Seal the power connector of a motor to its housing against dust and splashing water (IP54).

The connector has a flat aluminium flange, 32.5 mm square. Its body drops through a 23 mm hole in a flat machined face. Four M3 screws on a 24.6 mm square, centred on that hole, go into blind threads and pull the flange down. The housing reaches about 100 °C, and the joint is opened now and then for service. Around the flange, at least 5 mm of the face is free on every side. Needed: 1,500 a year.

Two flat faces and four screws call for a flat gasket. Silicone keeps its spring at 100 °C, where cheaper sheet would harden, and a steel-rule die cuts the whole outline in one stroke.

The sheet is 1 mm thick and is tightened to 0.8. That 20% squeeze takes up small unevenness without bowing the flange between its corners.

The middle hole matches the housing's 23 mm, so no rubber hangs into it. The screw holes are 3.4 mm, which leaves 4.2 mm of rubber between each and the middle: enough width for a seal at the narrowest place. The screw threads are blind, so the holes need no seal of their own.

At 34.5 mm square the gasket shows 1 mm all round the flange. A slightly crooked one still covers the joint, and the fitter can see that it is there.

CAD program (build123d, mm):

```python
"""Power gasket."""

from build123d import *

POWER = (-23, 25.4, 1.27, 32.5, 24.6, 23)  # shell 16, 1-20 UNEF
GASKET_T = 1
GASKET_OVER = 1
GASKET_HOLE = 3.4
size = POWER

_, _, _, flange, spacing, hole = size
with BuildPart() as gasket:
    with BuildSketch():
        RectangleRounded(flange + 2 * GASKET_OVER, flange + 2 * GASKET_OVER, GASKET_OVER)
        Circle(hole / 2, mode=Mode.SUBTRACT)
        with GridLocations(spacing, spacing, 2, 2):
            Circle(GASKET_HOLE / 2, mode=Mode.SUBTRACT)
    extrude(amount=GASKET_T)

result = gasket.part
```
